A small quadcopter lands on two skids, one on each side of a camera that hangs under its body. One design must fit both sides.

Datum: the floor under the body's centre; x to the side, y fore and aft, z up; mm.

- Seats: flat faces under the body at z 53.5, with 2.2 mm holes at (39.6, ±32).
- Fixing: bosses for 1.7 x 7 mm tapping screws from below at (31, ±27.8), with 5.5 mm deep pilots.
- The camera fills the space to x 11 and down to z 13.3, and slides out rearward.
- The craft must stand level without rocking.
- Worst load: the 107 g craft falls 1 m on to one skid, 1.05 J.
- Outdoor use on grass and hard floors.
- 120,000 a year.

A landing leg should bend and come back, so I mould it in PP. Two legs and a rail form one hoop, symmetrical fore and aft, so a half turn fits it to the other side.

The bending is greatest at the body. The legs are therefore 4.8 mm wide at the foot and spread to 17.2 mm at the seat, at a thickness of 3.8 mm.

Each leg has a 2 mm peg that takes side loads, and a 1.8 mm flange for the screw. That leaves 5.2 mm of the screw in its boss.

Two pads stand 1.5 mm below the rail. With both skids fitted the craft rests on four short pads, not on two long rails that may warp.

The section is thickest just inside its outer edge and tapers both ways from there. The mould parts along that line.

The model, in FreeCAD:

```python
"""Skid."""

import FreeCAD as App
import Part
from FreeCAD import Vector
import math

SEAM = 64  # floor to the seam
SLIDE_DRAFT = 0.55
PLINTH_DEPTH = 10.5
SCREW_HEAD = 3.2
CLEAR_D = 2.0
LEG_ROWS = [(9.5, 40.8, 45.6, 35.2), (16.5, 41.5, 46.5, 34.8), (24.5, 40.8, 46.4, 34.1), (30.5, 39.2, 45.8, 33.5), (35, 36.8, 45.2, 33.1),
            (38.5, 33.5, 44.6, 32.8), (40.8, 29.8, 44.2, 32.6), (42.8, 24.8, 43.9, 32.4)]
LEG_TOP = (SEAM - PLINTH_DEPTH, 24.8, 42, 32)
LEG_T, LEG_NOSE, RAIL_HEIGHT = 3.8, 2.4, 3.4
FOOT_Y, FOOT_W = (22, 31), 3
PEG_D, PEG_H = 2, 2.4
SKID_SCREW = (31, 27.8)
FLANGE_T = 1.8
FLANGE_END = 2.2


def slope(angle):
    return math.tan(math.radians(angle))


def half_oval(half, foot, crown, full):
    """Control points of half an oval that leaves the parting line with draft."""
    rise = (crown - foot) * full
    quarter = [(half, foot), (half - abs(rise) * slope(1.5), foot + rise), (half * full, crown)]
    return quarter + [(-a, b) for a, b in reversed(quarter)]


def even(rows, count):
    """Rows at even steps on curves that pass through the given ones and never overshoot, so that a loft runs smoothly."""
    steps = [math.hypot(b[0] - a[0], max(abs(q - p) for p, q in zip(a[1:], b[1:]))) for a, b in zip(rows, rows[1:])]
    rates = [[(q - p) / h for p, q in zip(a, b)] for a, b, h in zip(rows, rows[1:], steps)]
    slopes = [rates[0], *([2 * p * q / (p + q) if p * q > 0 else 0 for p, q in zip(a, b)] for a, b in zip(rates, rates[1:])), rates[-1]]
    out = [rows[0]]
    for i in range(1, count - 1):
        s, k = i * sum(steps) / (count - 1), 0
        while s > steps[k]:
            s, k = s - steps[k], k + 1
        t, h = s / steps[k], steps[k]
        out.append(tuple((1 + 2 * t) * (1 - t) ** 2 * a + t * (1 - t) ** 2 * h * p + t * t * (3 - 2 * t) * b + t * t * (t - 1) * h * q
                         for a, b, p, q in zip(rows[k], rows[k + 1], slopes[k], slopes[k + 1])))
    return [*out, rows[-1]]


PEG_X = LEG_TOP[2] - LEG_NOSE


def leg_section(z, inner, outer, y):
    """The leg is thickest just inside its round outer edge, where the mould parts."""
    nose = half_oval(LEG_T / 2, 0, LEG_NOSE, 0.6)
    back = half_oval(LEG_T / 2, 0, inner - outer + LEG_NOSE, 0.7)
    edges = []
    for points in (nose, back[::-1]):
        poles = [Vector(outer - LEG_NOSE + b, y - a, z) for a, b in points]
        edges.append(Part.BSplineCurve(poles, [4, 2, 4], [0, 1, 2], False, 3).toShape())
    return Part.Wire(edges)


def flange_corners():
    """The flange's outline, from the leg's thickest line round the screw to its inner edge."""
    (x, y), (_, inner, _, middle) = SKID_SCREW, LEG_TOP
    return [(PEG_X - 0.2, middle), (PEG_X - 0.2, middle - LEG_T / 2 + 0.1), (x + 1, y - FLANGE_END), (x - FLANGE_END, y - FLANGE_END + 0.3), (inner + 1, middle)]


def flange_underside(x):
    """Height of the flange's drafted underside at x."""
    return LEG_TOP[0] - FLANGE_T - (x - SKID_SCREW[0] - SCREW_HEAD / 2) * slope(SLIDE_DRAFT)


knee, inner, outer, y = LEG_ROWS[0]
bend = knee - RAIL_HEIGHT
leg = Part.makeLoft([leg_section(*row) for row in even(LEG_ROWS, 14)], True, False, False, 8)
leg_end = Part.makeLoft([leg_section(*LEG_ROWS[-1]), leg_section(*LEG_TOP)], True, True)

section = Part.Face(leg_section(*LEG_ROWS[0]))
centre, axis = Vector(0, y - bend, knee), Vector(-1, 0, 0)
elbow = section.revolve(centre, axis, 90)
rail = section.rotated(centre, axis, 90).extrude(Vector(0, bend - y, 0))

foot = Part.makeBox(FOOT_W, FOOT_Y[1] - FOOT_Y[0], RAIL_HEIGHT + 0.5, Vector(outer - LEG_NOSE - FOOT_W / 2, FOOT_Y[0], 0))
foot = foot.makeFillet(0.8, [e for e in foot.Edges if e.BoundBox.XLength > FOOT_W / 2])

peg = Part.makeCylinder(PEG_D / 2, PEG_H, Vector(PEG_X, LEG_TOP[3], LEG_TOP[0]))
peg = peg.makeChamfer(0.3, [e for e in peg.Edges if e.BoundBox.ZMin > LEG_TOP[0] + PEG_H / 2])

corners = [Vector(a, b, LEG_TOP[0]) for a, b in flange_corners()]
flange = Part.Face(Part.makePolygon(corners + corners[:1])).extrude(Vector(0, 0, -2 * FLANGE_T))
side = [Vector(LEG_TOP[1], 0, flange_underside(LEG_TOP[1])), Vector(PEG_X, 0, flange_underside(PEG_X)),
        Vector(PEG_X, 0, LEG_TOP[0]), Vector(LEG_TOP[1], 0, LEG_TOP[0])]
flange = flange.common(Part.Face(Part.makePolygon(side + side[:1])).extrude(Vector(0, LEG_TOP[3] + 1, 0)))
flange = flange.cut(Part.makeCylinder(CLEAR_D / 2, 4 * FLANGE_T, Vector(*SKID_SCREW, LEG_TOP[0] - 3 * FLANGE_T)))

half = leg.multiFuse([leg_end, elbow, rail, foot, peg, flange]).removeSplitter()
skid = half.fuse(half.mirror(Vector(0, 0, 0), Vector(0, 1, 0))).removeSplitter()

result = skid
Part.show(result)
```
